The base frame of a mobile lifting arm has two inner rails that carry the column and two parallel outer rails that lead to the feet; this part ties one to the other. Measured from the column's axis, it spans from the inner rail's outer face at 185 mm to the outer rail's inner face at 550 mm, and both rails are tubes 50 mm wide and 70 mm high at the same level. Four of them, two on each side of the column, help to carry its overturning moment of 4.8 kN m into the outer rails, on dusty floors, and 1,200 are needed a year.

The piece must pass bending between two rails of equal height, so I make it 70 mm high as well. Its top and bottom then lie level with the rails' own.

Near tipping, almost all the moment goes to the loaded side. As an upper bound, let the two members there carry all 4.8 kN m, 2.4 kN m each. A 50 x 70 x 4 tube has a section modulus of about 16 cm³, which gives 150 MPa. Mild steel S235 is enough, with a factor of 1.5.

The gap is 550 - 185 = 365 mm, and that is the length. Both rails have flat sides, so the ends are sawn square and welded all round with no further shaping. The rails' corners are rounded to 7 mm, though, so a groove stays open at the top and bottom walls, from 0.7 mm at the wall's inner face to 7 mm at its outer face. The weld must fill it, as these walls carry the bending.

The welds close the tube at both ends. A 4 mm hole in the middle of the underside lets the hot air out during welding.

The model, in build123d:

```python
"""Cross member, along X. x = 0 is the inner rail's outer face, 185 mm from the column's axis; z = 0 is the tube's mid-height."""

from build123d import *

frame_tube = (50, 70, 5, 7)
cross_tube = (50, 70, 4, 6)
vent_d = 4  # in closed tubes
frame_size = 1200
rail_at = (frame_size - frame_tube[0]) / 2
inner_rail_at = 160
cross_length = rail_at - inner_rail_at - frame_tube[0]


def tube_section(size):
    w, h, wall, r = size
    with BuildSketch(Plane.YZ) as section:
        RectangleRounded(w, h, r)
        RectangleRounded(w - 2 * wall, h - 2 * wall, r - wall, mode=Mode.SUBTRACT)
    return section.sketch


def on(point, normal):
    """A place on a face, for a hole or boss."""
    return Location(Plane(origin=point, z_dir=normal))


size = cross_tube
length = cross_length

with BuildPart() as tube:
    extrude(tube_section(size), amount=length)
    with Locations(on((length / 2, 0, -size[1] / 2), (0, 0, -1))):
        Hole(vent_d / 2, size[2] + 1)

result = tube.part
```
